- Holds a drone's plug-in leg in its socket. The leg clicks in, and comes out at a firm pull of about 30 N, without tools.
- Datum: the socket's end face, on the leg's axis.
- The socket has a flat, 10.5 mm from the axis and 6.6 mm wide. It runs from the end face 31.5 mm up to a shoulder, with an M3 thread 27.4 mm up.
- The leg's collar, 18 mm in diameter, bears on the end face and is 3 mm long. Behind it a 48° ramp falls to a neck of 13.8 mm, which ends 11.5 mm below the end face; there the diameter is 18 mm again.
- The leg must be drawn tight against the end face, without rattle.
- Mud, rain, and a few cycles a day.
- Needed: 1,200 a year, four to an aircraft.

A single leaf can be spring, hook and lead-in at once, so I cut it from 301 spring steel and bend it. It needs no coating in rain.

The leaf is 15 mm wide and 1 mm thick. It lies on the flat under one M3 screw, with its end close to the shoulder, which checks it from turning. Past the end face it dips at 48° to match the ramp, so its spring force draws the collar home. The tip then turns out at 45°, and the collar lifts it on the way in.

To let go, the leaf rises about 2 mm. Over a free length of 30 mm that takes some 52 N, but the pull peaks earlier. Once the leaf has risen 0.4 mm, the collar's edge leaves the 48° face for the lower bend, which is ever flatter. The pull is greatest at a rise of about 1.2 mm, where the leaf presses with 32 N at a slope of 33°: 32 x tan 33° = 21 N, or about 31 N with a friction coefficient of 0.2. A leaf 10 mm wide and 0.91 thick would press half as hard and let go at about 16 N with that friction, half the pull needed. Bending reaches about 810 MPa across the screw hole at worst, which calls for a hard spring temper. Both bends have an inner radius of 3.7 mm, gentle enough for such steel.

The part in build123d (millimetres):

```python
"""Leg latch. A leaf that draws the leg's collar home, and lets it go at a pull of 21 to 31 N.

The origin is the middle of the leaf's upper end, on the socket's flat: 31.3 mm above the end face and 10.5 from the leg's axis.
+x points down the leg, and +z away from its axis.
"""

from math import acos, cos, radians, sin, tan
from build123d import *

SOCKET_L = 31
LEG_LATCH_T, LEG_LATCH_W, LEG_LATCH_SCREW, LEG_LATCH_RAMP = 1, 15, 3.6, 48


def outline(points):
    """A face from corners (x, y) or (x, y, radius)."""
    ends, edges = [], []
    for a, b, c in zip([points[-1], *points[:-1]], points, [*points[1:], points[0]]):
        corner, r = Vector(*b[:2]), b[2] if len(b) > 2 else 0
        u, v = (Vector(*a[:2]) - corner).normalized(), (Vector(*c[:2]) - corner).normalized()
        half = acos(max(-1, min(1, u.dot(v)))) / 2
        ends.append((corner + u * (r / tan(half)), corner + (u + v).normalized() * (r / sin(half) - r), corner + v * (r / tan(half))) if r else (corner,))
    for here, then in zip(ends, [*ends[1:], ends[0]]):
        if len(here) == 3:
            edges.append(Edge.make_three_point_arc(*here))
        if (then[0] - here[-1]).length > 1e-5:
            edges.append(Edge.make_line(here[-1], then[0]))
    face = Face(Wire(edges))
    return face if face.normal_at().Z > 0 else -face


def oblong(x0, x1, y0, y1, r=0):
    return [(x0, y0, r), (x1, y0, r), (x1, y1, r), (x0, y1, r)]


def polar(r, angle, about=(0, 0)):
    return about[0] + r * cos(radians(angle)), about[1] + r * sin(radians(angle))


def cut(*tools):
    add(list(tools), mode=Mode.SUBTRACT)


CLEARANCE = {2.5: 2.9, 3: 3.4, 4: 4.5, 5: 5.5}


def strip(start, heading, legs, t, width):
    """A bent strip along y. legs: (straight, angle, inner radius); the path is the face on its right, in x and z."""
    here, near, far = Vector(*start), [], []
    way = lambda a: Vector(*polar(1, a))
    for straight, angle, r in legs:
        left = way(heading + 90) * t
        near.append(Edge.make_line(here, here + way(heading) * straight))
        far.append(Edge.make_line(here + left, here + left + way(heading) * straight))
        here += way(heading) * straight
        if angle:
            turn = 1 if angle > 0 else -1
            centre = here + way(heading + 90) * (r + t if turn > 0 else -r)
            for edges, radius in ((near, r + t * (turn > 0)), (far, r + t * (turn < 0))):
                edges.append(Edge.make_three_point_arc(*[centre + way(heading + angle * k / 2 - 90 * turn) * radius for k in range(3)]))
            here, heading = near[-1] @ 1, heading + angle
    rim = Wire([*near, *far, Edge.make_line(near[0] @ 0, far[0] @ 0), Edge.make_line(near[-1] @ 1, far[-1] @ 1)])
    return Solid.extrude(Plane.XZ.offset(-width / 2) * Face(rim), (0, -width, 0))


def hole_face(size):
    """Round for a diameter, oblong for a length and a width."""
    return outline(oblong(-size[0] / 2, size[0] / 2, -size[1] / 2, size[1] / 2, 0.4)) if isinstance(size, tuple) else Face(Wire.make_circle(size / 2))


def bent(legs, t, width, holes):
    """A strip that starts at the origin along +x, on z = 0, with holes (leg, from the leg's start, across, size)."""
    with BuildPart() as piece:
        add(strip((0, 0), 0, legs, t, width))
        for leg, along, y, d in holes:
            here, heading = (0, 0), 0
            for straight, angle, r in legs[:leg]:
                turn, radius = (1, r + t) if angle > 0 else (-1, r)
                here = polar(radius, heading + angle - 90 * turn, polar(radius, heading + 90 * turn, polar(straight, heading, here)))
                heading += angle
            x, z = polar(along, heading, here)
            cut(Pos(x, y, z) * Rot(0, -heading, 0) * Pos(0, 0, -0.5) * Solid.extrude(hole_face(d), (0, 0, t + 1)))
    return piece.part


LATCH_BEND = 3.7
LEG_LATCH = ([(SOCKET_L, -LEG_LATCH_RAMP, LATCH_BEND), (0.95, LEG_LATCH_RAMP + 45, LATCH_BEND), (3, 0, 0)], LEG_LATCH_T, LEG_LATCH_W, [(0, LEG_LATCH_SCREW + 0.3, 0, CLEARANCE[3])])

result = bent(*LEG_LATCH)
```
